- Lands on a vial's cap or an inlet and leads a syringe needle, 0.64 across, into the septum.
- Datum: the needle's axis, at the sole. Heights go up.
- Two 3 mm rods carry the part, 19 left and right, 25.8 behind. Their lower ends are at height 6, and they must sit without play.
- From above, another guide's nose, 6 across, dips 9 mm in round the needle. That guide's arm then rests on this part at height 12.
- A block on a base of 14 x 6 stands at height 11, centred 11 left and 11 behind. It has two M3 threads, 3.6 either side of its centre, and pushes lids with 10 N.
- Two magnets of 3 x 1 must lift 2 mL vials by their steel caps.
- Vials stand 14 apart, so away from the needle the part must stay clear of their caps.
- Load on the sole: up to 7 N.
- 500 a year.

The part is a small foot at the needle and a thin web back to the rods. I mill it from 6061 plate, with the needle's hole drilled from the sole.

The foot is 12 across and 12 high. Everything else stays at least 6 mm above the sole, so neighbouring caps are clear. A bore of 6.4 takes the other guide's nose, and is 9.5 deep, so that guide's arm lands before its nose does. The bore ends in a cone, which leads the needle into a hole of 0.8.

The web is 3 thick, from height 8 to 11. It widens to the left as a seat for the block, whose screws are countersunk from below. Inner corners have a radius of 5.

At the rods, bosses of 5.6 give 6 mm of press fit, bored 0.02 under size.

The magnets lie flush in the sole, 3.6 either side of the needle.

The model, in build123d:

```python
"""Lower needle guide. The origin is on the needle's axis, in the sole."""

import math
from build123d import *

GUIDE_ROD_X, GUIDE_ROD_Y, GUIDE_ROD_D, GUIDE_ROD_Z = 19, -14.2, 3, (-159, 15)
ROD_BLOCK_T = 5.6
GUIDE_FOOT_D = 12
GUIDE_FOOT_Z = (-165, -153)
GUIDE_WEB_T = 3
GUIDE_NOSE_D = 6
GUIDE_FLOOR = 2.5
NEEDLE_HOLE = 0.8
GUIDE_WEB_Z = -157
PUSHER = (-11, -29)
PUSHER_T = 6
PUSHER_HOLES = [(-3.6, 0), (3.6, 0)]
VIAL_MAGNET, VIAL_MAGNETS = (3, 1), [(-3.6, 0), (3.6, 0)]  # for the steel caps of 2 mL vials
NEEDLE_Y = -40
UP = (0, 0, 1)
DOWN = (0, 0, -1)
CLEARANCE = {2: 2.4, 3: 3.4, 4: 4.5, 5: 5.5}
SINK = 2.24  # a countersunk head in diameters, ISO 10642
PRESS = 0.02
STAND, HANG = (Align.CENTER, Align.CENTER, Align.MIN), (Align.CENTER, Align.CENTER, Align.MAX)
CUT = Mode.SUBTRACT


def on(normal, level, points):
    """Places on the face that looks along normal at level; points give the other two coordinates."""
    k = [abs(n) for n in normal].index(1)
    return [Plane((*p[:k], level, *p[k:]), z_dir=normal).location for p in points]


def about(size, middle=0):
    return (middle - size / 2, middle + size / 2)


def pair(x, other):
    return [(-x, other), (x, other)]


def patch(u, v, radius=0, mode=Mode.ADD):
    with Locations((sum(u) / 2, sum(v) / 2)):
        if radius:
            RectangleRounded(abs(u[1] - u[0]), abs(v[1] - v[0]), radius, mode=mode)
        else:
            Rectangle(abs(u[1] - u[0]), abs(v[1] - v[0]), mode=mode)


def rod(d, z, at=(0, 0), mode=Mode.ADD):
    with Locations((*at, min(z))):
        Cylinder(d / 2, abs(z[1] - z[0]), align=STAND, mode=mode)


def corners(sketch, points):
    return [min(sketch.vertices(), key=lambda v: math.dist((v.X, v.Y), p)) for p in points]


def bore(places, d, depth, lead_in=0, point=False):
    with Locations(*places):
        Cylinder(d / 2, depth, align=HANG, mode=CUT)
        if lead_in:
            Cone(d / 2, d / 2 + lead_in, lead_in, align=HANG, mode=CUT)
        if point:
            with Locations((0, 0, -depth)):
                Cone(0, d / 2, 0.3 * d, align=HANG, mode=CUT)


def countersink(places, d, through):
    bore(places, CLEARANCE[d], through, lead_in=(SINK * d - CLEARANCE[d]) / 2)


PUSHER_SCREWS = [(PUSHER[0] + x, PUSHER[1] + y) for x, y in PUSHER_HOLES]

rods, high, web = pair(GUIDE_ROD_X, GUIDE_ROD_Y - NEEDLE_Y), GUIDE_FOOT_Z[1] - GUIDE_FOOT_Z[0], GUIDE_WEB_Z - GUIDE_FOOT_Z[0]
lug = (-GUIDE_ROD_X - ROD_BLOCK_T / 2, PUSHER[1] - NEEDLE_Y - PUSHER_T / 2 - 1.5)
with BuildPart() as guide:
    with BuildSketch(Plane.XY.offset(web)) as plan:
        SlotCenterPoint((0, rods[0][1]), rods[1], ROD_BLOCK_T)
        patch(about(GUIDE_FOOT_D), (0, rods[0][1]))
        patch((lug[0], 0), (lug[1], rods[0][1]))
        fillet(corners(plan, [lug, (-GUIDE_FOOT_D / 2, lug[1]), (GUIDE_FOOT_D / 2, rods[0][1] - ROD_BLOCK_T / 2)]), 5)
    extrude(amount=GUIDE_WEB_T)
    rod(GUIDE_FOOT_D, (0, high))
    for at in rods:
        rod(ROD_BLOCK_T, (GUIDE_ROD_Z[0] - GUIDE_FOOT_Z[0], high), at)
    bore(on(UP, high, rods), GUIDE_ROD_D - PRESS, high, 0.3)
    bore(on(UP, high, [(0, 0)]), GUIDE_NOSE_D + 0.4, high - GUIDE_FLOOR, point=True)  # the cone leads the needle in
    bore(on(UP, high, [(0, 0)]), NEEDLE_HOLE, high)
    bore(on(DOWN, 0, VIAL_MAGNETS), VIAL_MAGNET[0] + 0.1, VIAL_MAGNET[1])
    countersink(on(DOWN, web, [(x, y - NEEDLE_Y) for x, y in PUSHER_SCREWS]), 3, GUIDE_WEB_T)

result = guide.part
```
